Every finger and thumb of a robot's two hands begins with this segment: ten a robot, twenty a year.

Measured from the upper pin, with the finger hanging straight:

- Upper hinge: a 3 mm pin in a fork with an 8.6 mm gap. The fork's root is 8.4 mm above the pin.
- Lower hinge, 45 mm down: a knurled 3 mm pin, 18 mm long. The next segment's tongue is 8 mm wide and 16 mm thick.
- It bends forward from 0 to 90 degrees and must stop when straight.
- A 0.6 mm tendon, with a PTFE liner where it bends, comes from a point 17 mm ahead of the pin and 10 mm above it (8.4 mm on the thumbs), and leaves 5.5 mm ahead of the centre line. It pulls 54 N, 104 N at peak, and should close this joint first.
- A 2 mm elastic cord runs 5.5 mm behind the centre line.
- Fingers stand 22 mm apart.

Two long line holes, a tongue and a fork in a piece this small suit printing in PA12. Only the lower pin's seat is reamed afterwards.

The body is 18 mm wide, which leaves 4 mm between neighbouring fingers, and 16 mm thick. The upper tongue is 8 mm wide with a 3.3 mm hole, free on the pin. Behind it a heel rises to the fork's root and stops the finger straight.

To close first, this joint needs a long lever. A 1.6 mm slot opens the tendon hole to the front, down to 17 mm below the pin. The line can swing out there, and its lever grows from about 12 mm straight to 17 mm bent.

A groove of 2.6 mm round the tongue guides the cord. It leaves a core round the pin, so the full 8 mm width bears 104 N / (8 × 3) = 4.3 MPa at peak.

Below, two 4.7 mm cheeks grip the knurled pin.

The part in build123d (millimetres):

```python
"""Proximal segment, hanging from its upper pin: a tongue with a groove for the cord above, a fork below. The branches for a fingertip stay unused."""

from build123d import *

Y = Vector(0, 1, 0)
Z = Vector(0, 0, 1)
BOTH = (-1, 1)
CUT = Mode.SUBTRACT


def span(width, middle=0):
    return middle - width / 2, middle + width / 2


def frame(origin, z, x=None):
    return Plane(origin, x_dir=x, z_dir=z).location


def block(x, y, z, mode=Mode.ADD, r=0, along=Axis.Z):
    """A box between limits, with its edges along one axis rounded."""
    with BuildPart(mode=Mode.PRIVATE) as box:
        with Locations(tuple(sum(v) / 2 for v in (x, y, z))):
            Box(*(abs(v[1] - v[0]) for v in (x, y, z)))
        if r:
            fillet(box.edges().filter_by(along), r)
    add(box.part, mode=mode)


def bosses(d, points, way, length, mode=Mode.ADD):
    with Locations(*[frame(p, way) for p in points]):
        Cylinder(d / 2, length, align=(Align.CENTER, Align.CENTER, Align.MIN), mode=mode)


def holes(d, points, way, depth):
    bosses(d, points, way, depth, CUT)


TENDON_R = 5.5
TENDON_WAY = 2.6
KNUCKLE_LEVER = 17
DIGIT_T, DIGIT_W, TONGUE, FORK_PLAY, DIGIT_PIN = 16, 18, 8, 0.3, 3
PIN_SEAT = DIGIT_PIN - 0.09
DIGIT_GAP = DIGIT_T / 2 + 0.4
PROXIMAL, MIDDLE, TIP, THUMB_TIP = 45, 28, 22, 34
TENDON_RUN = {PROXIMAL: (Vector(TENDON_R, 0, -KNUCKLE_LEVER), TENDON_R), MIDDLE: (Vector(TENDON_R, 0, -DIGIT_GAP), 2.5),
              TIP: (Vector(2.8, 0, -2), 2.8), THUMB_TIP: (Vector(TENDON_R, 0, -DIGIT_GAP), TENDON_R)}


def fork(x, y, z, back, seat=PIN_SEAT):
    """Two cheeks round a pin along y, reaching back along +z."""
    for side in BOTH:
        cheek = sorted((y + side * (TONGUE / 2 + FORK_PLAY), y + side * DIGIT_W / 2))
        block(span(DIGIT_T, x), cheek, (z, z + back))
        bosses(DIGIT_T, [(x, cheek[0], z)], Y, cheek[1] - cheek[0])
    holes(seat, [(x, y - DIGIT_W / 2, z)], Y, DIGIT_W)


length = PROXIMAL
tip = False

end = -length if tip else DIGIT_GAP - length
entry, leaves = TENDON_RUN[length]
run = Vector(leaves, 0, end) - entry
with BuildPart() as segment:
    block(span(DIGIT_T), span(DIGIT_W), (end, -DIGIT_GAP), r=5 if tip else 3)
    if tip:
        fillet(segment.faces().sort_by(Axis.Z)[0].edges(), 4.9)
    else:
        fork(0, 0, -length, DIGIT_GAP + 2)
    block(span(DIGIT_T), span(TONGUE), (-DIGIT_GAP, 0))
    bosses(DIGIT_T, [(0, -TONGUE / 2, 0)], Y, TONGUE)
    block((-DIGIT_T / 2, 0), span(TONGUE), (0, DIGIT_T / 2))
    block((-DIGIT_T / 2, -4), span(TONGUE), (0, DIGIT_GAP))  # the heel that stops it straight
    block(span(DIGIT_T), span(TENDON_WAY), span(2 * DIGIT_GAP), CUT)
    bosses(2 * TENDON_R - TENDON_WAY, [(0, -TENDON_WAY / 2, 0)], Y, TENDON_WAY)
    if length == TIP:  # a web across the groove keeps the tendon near the pin
        block((0, DIGIT_T / 2), span(TENDON_WAY), (-DIGIT_GAP, entry.Z))
        block((0, DIGIT_T / 2), span(TENDON_WAY), (entry.Z, DIGIT_GAP), CUT)
    holes(DIGIT_PIN + FORK_PLAY, [(0, -TONGUE / 2, 0)], Y, TONGUE)
    holes(TENDON_WAY, [(-TENDON_R, 0, -DIGIT_GAP)], -Z, length)
    holes(2 if length < THUMB_TIP else TENDON_WAY, [entry + run * (max(1 - DIGIT_GAP - entry.Z, 0) / run.Z)], run, length)
    if length == PROXIMAL:
        block((TENDON_R, DIGIT_T), span(1.6), (-KNUCKLE_LEVER, -DIGIT_GAP), CUT)

result = segment.part
```
